- Holds a round handle bar away from the front of a heavy lid, so that fingers fit behind it. Two to a handle, 550 apart.
- Datum: the lid's outer face.
- Lid side: 1.5 mm painted steel sheet with a 4 mm steel plate behind it, and a 6.6 mm hole through both.
- Bar side: 20 mm diameter, axis 45 from the face. At each post it has a flat, 12 wide and 16 long, 37 from the face, with an M6 thread.
- An M6 x 50 screw comes from inside the lid and pulls everything together.
- Load: a hand pulls along the lid's face, with up to about 60 N at one post.
- Seen and touched daily; 600 a year.

A screw runs through the whole stack, so the post is a spacer in compression and a plain turned part will do. I turn it from 6061 bar, 37 mm long, with a 6.6 mm bore. The M6 x 50 screw then has 50 - 42.5 = 7.5 mm left in the bar.

At the lid it spreads to a 20 mm flange, 4 mm thick, which protects the painted sheet and resists tipping. The pull gives 60 x 45 = 2.7 N m; a screw preload of 3 kN at the flange's 10 mm radius resists 30 N m.

A short cone leads down to a 12 mm stem, which just covers the width of the bar's flat. The stem's ring of 79 mm² carries 3 kN at 38 N/mm². Tumbling takes off the sharp edges, and the aluminium stays bare.

The model, in FreeCAD:

```python
"""Handle post."""

import FreeCAD as App
import Part
from FreeCAD import Vector

CLEAR = {3: 3.4, 4: 4.5, 5: 5.5, 6: 6.6, 8: 9, 16: 18}
HANDLE_D = 20
HANDLE_OFF = 45
HANDLE_FLAT = 2

HANDLE_POST_L = HANDLE_OFF - HANDLE_D / 2 + HANDLE_FLAT
HANDLE_POST_PROFILE = [(CLEAR[6] / 2, 0), (10, 0), (10, 4), (6, 8), (6, HANDLE_POST_L), (CLEAR[6] / 2, HANDLE_POST_L)]

points = [Vector(r, 0, z) for r, z in HANDLE_POST_PROFILE]
profile = Part.Face(Part.makePolygon(points + points[:1]))

result = profile.revolve(Vector(0, 0, 0), Vector(0, 0, 1), 360)
Part.show(result)
```
